Spacer for the inside of a front wheel hub on a tricycle, between its two bearings. Four a year.

Measured from the inner side of the first bearing:

- The bearings are 6002: 15 mm bore, inner rings 20.4 mm outside. Their outer rings seat on shoulders 36 mm apart.
- Between the shoulders the hub is bored 28 mm.
- The axle is 14.99 mm. It is pushed in from one side after both bearings have been pressed home, when nobody can reach the spacer.
- One M8 screw in the axle's end clamps both inner rings and the spacer with up to 12 kN.
- The spacer stands still while the hub turns round it.

The clamping force has to pass from one inner ring to the other without squeezing the balls, so the sleeve is as long as the shoulders are apart: 36 mm.

Its outside is 19 mm, below the inner ring's 20.4, so it cannot rub on a seal or an outer ring. The bore is 15.25 mm and slides over the axle. That leaves 101 mm² of section; 12 kN makes 119 MPa, about half of what 6061-T6 bears, so steel is not needed.

Before the axle is in, a plain sleeve would drop by several millimetres inside the 28 mm bore and block the axle's end. A collar 27.6 mm across and 4 mm wide holds it within 0.2 mm of the axis. The collar still clears the turning hub once the axle has centred it.

It is turned from both ends and drilled, then tumbled to take off burrs that could get into the bearings.

The model, in build123d:

```python
"""Hub sleeve."""

from functools import cache
from build123d import *

HUB_IN = -33
HUB_OUT = 21
ADD = Mode.ADD


def outline(corners, plane):
    """A face through corners (x, y) or (x, y, radius)."""
    with BuildSketch(plane) as sketch:
        Polygon(*[c[:2] for c in corners])
        for x, y, r in (c for c in corners if len(c) > 2 and c[2]):
            fillet(sketch.vertices().sort_by_distance((x, y, 0))[0], r)
    return sketch.sketch


def turned(profile, mode=ADD):
    """Revolves corners (radius, z) about z."""
    revolve(outline(profile, Plane.XZ), Axis.Z, mode=mode)


HUB_SLEEVE_L = HUB_OUT - HUB_IN - 18
HUB_SLEEVE = [(7.625, 0), (9.5, 0), (9.5, 8), (13.8, 8), (13.8, 12), (9.5, 12), (9.5, HUB_SLEEVE_L), (7.625, HUB_SLEEVE_L)]


@cache
def make_hub_sleeve():
    """Its collar keeps it on the axis until the stub axle is in.."""
    with BuildPart() as part:
        turned(HUB_SLEEVE)
    return part.part


result = make_hub_sleeve()
```
